This shaft links motor, brake and gear in a robot joint. Positions are from its front end.

- A tube that turns slowly with the joint's output, 21.94 mm outside, passes right through it.
- Front lip seal: 28 mm, −0.5 to 3.5.
- Wave generator: 29 mm bore, 8 to 24.5, on a 2 × 2 × 8 key, held by a snap ring in front.
- Rear lip seal: 30 mm, 40 to 44.
- Ball bearings 30 × 42 × 7 at 46.5 and 104.6; the rear one takes 210 N of thrust both ways, with a snap ring behind it.
- Rotor: 40 mm bore, 61 to 90, bonded.
- Brake stack: 33 mm bore, pressed forward against the shaft from 96.2 on, closed by a 33 × 1.5 circlip at 100.5. Washer tabs 3.7 mm wide must turn with the shaft.
- Encoder hub: 30 mm bore on the rear end, which lies at 115.5.
- 4.7 N m at 2020 rpm; 5.6 N m when the brake slips.

The tube sets a 23 mm bore, which leaves 0.5 mm all round. From there the diameters step up from both ends to a 44.4 mm collar, so each piece slides on from its own side. Rotor and brake stack meet that collar from opposite faces.

Walls are thin but lightly loaded. The least wall is 1.8 mm, under the keyway, where 5.6 N m gives 5,600 / (2 × 530 × 1.8) = 3 MPa in torsion. The key itself sees about 5,600 / 14.5 = 386 N, or 80 MPa on its flank.

The lip seals and bearings want hard, round tracks. So I use 42CrMo4, turned, induction hardened and then ground on the seal tracks, the wave generator's seat and both journals. The rotor seat is left as turned, since adhesive fills its gap.

A 33 mm shoulder on the motor's side of each bearing locates its inner ring. The slot for the tabs is 4 mm wide and open to the rear, so that the washers slide in.

The part in build123d (millimetres):

```python
"""Large motor shaft. Its front end lies at z = 15.5, and z runs toward its rear end."""

from functools import cache
from math import cos, pi, radians, sin
from build123d import *

class Sizes:
    """A set of named sizes."""

    def __init__(self, **sizes):
        vars(self).update(sizes)


UPPER_ARM_OFFSET = 176.2  # upper tube beside axis 1
BOND = 0.03
BEARING_FIT = 0.004
CAM_PLAY = 0.008
LEAD_IN = 0.5
BAND_T = 2
SEAM_GAP = 0.5
BALL_W = 7
SEAL_W = 4
WEB = 1.5
STAR_T = 1.5
PRELOAD_WAVE = 1
WASHER_T = 0.5
LINING_T = 0.5
TAB_SLOT_W = 4
TAB_SLOT_DEPTH = 1.4
FRICTION_T = WASHER_T + LINING_T
DISC_SPRING_LEFT = 0.2  # what is left of the brake spring's cone when it is fitted
RETAINER_NIP = 0.1
KEY_W = 2
KEY_L = 8
KEY_DEPTH = 1.2
PLATE_T = 8
PLATE_PILOT = 2
SPACER_L = 7
BOARD_T = 1.6
MAGNETIC_HEAD = (5, 5, 0.9)
MAGNET_GAP = 0.4
TRACK_PITCH = 3.6  # from a magnet ring's master track inward to its nonius track
WIDE_ENCODER = Sizes(head="Large output encoder head", chip="iC-MU", pole=1.28, pairs=64, bore=41, outside=56)


def module_sizes(**given):
    """One size of joint: the given sizes, and the levels of its stack that follow from them."""
    j = Sizes(**given)
    j.neck_r = j.r - BAND_T
    j.front = j.band + SEAM_GAP
    j.spline_end = j.flange + j.spline_w
    j.roller_end = j.spline_end + j.roller_w
    j.seat = j.roller_end + j.brim_t
    j.back = j.seat + j.bulkhead
    j.cam_start, j.cam_end = j.flange + 4.5, j.spline_end + 6
    j.web = j.back - BALL_W - PRELOAD_WAVE
    j.hub = j.web - WEB - SEAL_W
    j.ledge = j.seat + 3 * j.screw + 5
    j.stack_start = j.back + 1 + j.end_turns
    j.stack_end = j.stack_start + j.stack
    j.star = j.stack_end + j.end_turns + 1.5
    j.collar = j.star - FRICTION_T - j.spring_t - DISC_SPRING_LEFT
    j.clip = j.star + STAR_T + FRICTION_T
    j.plate = j.star + STAR_T + 2 + PLATE_PILOT
    j.deck = j.plate + PLATE_T
    j.retainer = j.deck + RETAINER_NIP
    j.rear_ball = j.retainer - BALL_W
    j.disc, j.shaft_end = j.deck + 3, j.deck + 4
    j.board = j.deck + SPACER_L
    j.board_top = j.board + BOARD_T
    j.magnet = j.board_top + MAGNETIC_HEAD[2] + MAGNET_GAP
    j.master_r = j.encoder.pairs * j.encoder.pole / pi
    j.head_r, j.heads = j.master_r - TRACK_PITCH / 2, (j.head_angle, j.head_angle + 180)
    j.hub_screw, j.tube_end = j.magnet + 5.5, j.magnet + 8
    j.cup = j.board_top + j.pillar
    j.ball_r, j.nose_r, j.track_r, j.brake_r = j.shaft_r + 6, j.shaft_r - 0.5, j.shaft_r - 1, j.shaft_r + 1.5
    j.hub_r, j.disc_r = j.ball_r + 3, j.shaft_r + 8.5
    j.sleeve_r, j.plate_r = j.stator_r + 4, j.post_r + 3.5
    j.board_r, j.pin_r = j.post_r + 4, j.stator_r - 4
    return j


LARGE = module_sizes(
    name="Large", r=75.5, mid=92.2, port=UPPER_ARM_OFFSET - 92.2, band=13, rim=151.5, slant=16.5,
    top=183, tilt=3, crown=16, post_r=64.5, posts=(30, 90, 150, 210, 270, 330),
    bore_r=67.5, wall=4.5, screw=5, screws=16, seam_screw=16, output_screw=30, gear_screw=40, plate_screw=4, dowel=4, pillar=36, window=40,
    gear=32, flange=19, pitch_r=40.5, spline_r=55, spline_w=15, output_r=50, race_r=58, gear_screw_r=66, gear_r=71, mouth_r=71,
    roller_w=24.5, brim_t=3.5, bulkhead=7,
    stator_r=50, stack=27, end_turns=7.5, rotor_r=32, rotor_seat_r=20, shaft_r=15, tube_r=11, front_seal_r=19,
    flange_ring=85, seat_ring=120, star_root_w=9, star_fillet=8, encoder=WIDE_ENCODER, head_angle=180,
    clip_t=1.5, groove_d=31.3, ring_t=1.5, ring_w=2.3, ring_depth=0.5, spring_t=0.6, spring_cone=0.9)


def polar(r, angle, z=0):
    return (r * cos(radians(angle)), r * sin(radians(angle)), z)


def radial(r, angles, z):
    """Places round a cylinder whose z points out of it."""
    return [Location(Plane(polar(r, a, z), (0, 0, 1), polar(1, a))) for a in angles]


def chamfered(*corners):
    """An outline through corners (r, z); a third number breaks that corner."""
    points = []
    for before, (r, z, *edge), after in zip(corners[-1:] + corners[:-1], corners, corners[1:] + corners[:1]):
        here = Vector(r, z)
        ends = [here + (Vector(*other[:2]) - here).normalized() * edge[0] for other in (before, after)] if edge else [here]
        points += [(p.X, p.Y) for p in ends]
    return points


def ring_outline(inner, outer, start, end):
    return [(inner, start), (outer, start), (outer, end), (inner, end)]


def turn(outline, mode=Mode.ADD):
    """Revolves a half section (r, z) about Z in the part being built."""
    with BuildSketch(Plane.XZ) as section:
        Polygon(*outline, align=None)
    revolve(section.sketch, Axis.Z, mode=mode)


def shaft_grooves(j):
    """Floor radius, start, end and land radius of the grooves: for the brake's circlip (DIN 471), and the snap rings at cam and rear bearing."""
    return [(j.groove_d / 2, j.clip - 0.1, j.clip + j.clip_t, j.brake_r),
            (j.nose_r - j.ring_depth, j.cam_start - j.ring_t, j.cam_start + 0.1, j.nose_r),
            (j.shaft_r - j.ring_depth, j.retainer - 0.1, j.retainer + j.ring_t, j.shaft_r)]


def shaft_seats(j):
    """Radius, start and end of what is ground: the front seal's track, the cam's seat, the front journal with the rear seal's track, the rear journal."""
    journal, step = j.shaft_r + BEARING_FIT, j.flange + 0.5
    return [(j.track_r, step - SEAL_W, step), (j.nose_r - CAM_PLAY, step + 1, j.cam_end), (journal, j.cam_end, j.back), (journal, j.rear_ball, j.shaft_end)]


def motor_shaft_outline(j, stock=0):
    """stock: what the lathe leaves for grinding."""
    (track, start, step), (nose, _, _), (journal, _, _) = [(r + stock, first, last) for r, first, last in shaft_seats(j)[:3]]
    bore, seat, collar = j.tube_r + 0.5, j.rotor_seat_r - BOND, j.rotor_seat_r + 2.2
    return chamfered((bore, start), (track, start, LEAD_IN + stock), (track, step), (nose, step + 1),
                     (nose, j.cam_end), (journal, j.cam_end, 0.2 + stock / 2), (journal, j.back), (j.brake_r, j.back), (j.brake_r, j.back + 2),
                     (seat, j.back + 2, 0.2), (seat, j.stack_end + 1), (collar, j.stack_end + 1), (collar, j.collar), (j.brake_r, j.collar),
                     (j.brake_r, j.rear_ball, 0.3), (journal, j.rear_ball), (journal, j.shaft_end, 0.3 + stock), (bore, j.shaft_end))


def key_place(j):
    """The floor of the keyway under the wave generator."""
    return radial(j.nose_r - KEY_DEPTH, (0,), j.cam_end - 1 - KEY_L / 2)[0]


def tab_slot_place(j):
    """The floor of the slot for the friction washers' tabs, at its closed end."""
    return radial(j.brake_r - TAB_SLOT_DEPTH, (0,), j.star - FRICTION_T)[0]


@cache
def make_motor_shaft(j):
    with BuildPart() as shaft:
        turn(motor_shaft_outline(j))
        for floor, start, end, land in shaft_grooves(j):
            turn(ring_outline(floor, land + 1, start, end), Mode.SUBTRACT)
        with BuildSketch(Plane(key_place(j))):
            SlotOverall(KEY_L + 0.2, KEY_W)
        with BuildSketch(Plane(tab_slot_place(j))):
            SlotCenterPoint((BALL_W / 2, 0), (0, 0), TAB_SLOT_W)
        extrude(amount=j.rotor_seat_r, mode=Mode.SUBTRACT)
    return shaft.part


result = make_motor_shaft(LARGE)
```
